A hollow, tapering column of 4 mm steel sheet carries one end of a measuring machine's beam and travels with it. Its thin walls need a cross-member inside that keeps the section from going out of square.

- Place: upper face 307.5 mm above the column's lower end.
- Inside of the column at that height: 126 mm wide and 345.7 mm long. The two end walls lean inward going up, by 7.4° and 6.8°; the long walls are upright.
- Two inside corners are bends of 4 mm radius.
- The beam pushes the column's top with up to 345 N across its width and 300 N along its length.
- One long wall is still off when the piece goes in; the joint is permanent.
- Its mass is accelerated with the column, so it should be light.
- 120 a year.

A flat plate across the section is the direct way to hold four walls square. It is laser-cut from 4 mm S235, the same thickness as the walls, so both sides of each weld heat alike.

The outline is 126 x 345.7 mm, the column's inside at the plate's upper face. The walls spread below that, so a square-cut edge fits without a bevel and leaves about 0.5 mm at its lower corner. Corners of 10 mm radius clear the column's 4 mm bends.

The middle is cut out to save mass: 60 x 256 mm with 25 mm corners. That removes about 0.46 of 1.36 kg and leaves a frame 33 mm wide along the long walls and 45 mm at the ends. A full plate would resist racking far better, as its middle carries as much shear as its rim. The frame still serves: to rack, it must bend in its own plane, where its 33 mm sides are (33/4)² = 68 times as stiff as an equal strip of the 4 mm wall.

CAD program (build123d, mm):

```python
"""Lower column rib. The column's lower end is at z = 62.5, and the rib's upper face at z = 370."""

import math
from build123d import *

PAD_ROOM = 23  # height of the underside of the foot that carries the column
FOOT_T = 25
FOOT_TOP = PAD_ROOM + FOOT_T
COLUMN_HALF, COLUMN_T, COLUMN_LOW, COLUMN_HIGH = 67, 4, (-215, 215), (-95, 105)
SOLE_T = 14.5
LEG_TOP = 990
COLUMN_Z = (FOOT_TOP + SOLE_T, LEG_TOP)
RIB_Z = (370, 680)


def outline(points, plane=Plane.XY):
    """A sketch through points (u, v), or (u, v, corner radius)."""
    corners = [p[:2] for p in points]
    turning = sum(a[0] * b[1] - b[0] * a[1] for a, b in zip(corners, corners[1:] + corners[:1]))
    with BuildSketch(plane) as sketch:
        Polygon(*corners[:: 1 if turning > 0 else -1], align=None)
        for u, v, radius in (p for p in points if len(p) == 3):
            fillet(sketch.vertices().sort_by_distance((u, v, 0))[0], radius)
    return sketch.sketch


def pane(u, v, radius=0, plane=Plane.XY):
    corners = [(u[0], v[0]), (u[1], v[0]), (u[1], v[1]), (u[0], v[1])]
    return outline([(*p, radius) if radius else p for p in corners], plane)


def column_y(side, z, inset=0):
    """The column's front (0) or rear (1) face at height z, `inset` inside it."""
    slope = (COLUMN_HIGH[side] - COLUMN_LOW[side]) / (COLUMN_Z[1] - COLUMN_Z[0])
    return COLUMN_LOW[side] + slope * (z - COLUMN_Z[0]) + math.copysign(inset * math.hypot(1, slope), slope)


z = RIB_Z[0]

half, front, rear = COLUMN_HALF - COLUMN_T, column_y(0, z, COLUMN_T), column_y(1, z, COLUMN_T)
with BuildPart() as part:
    extrude(pane((-half, half), (front, rear), 10, Plane.XY.offset(z)), -COLUMN_T)
    extrude(pane((-30, 30), (front + 45, rear - 45), 25, Plane.XY.offset(z)), -COLUMN_T, mode=Mode.SUBTRACT)

result = part.part
```
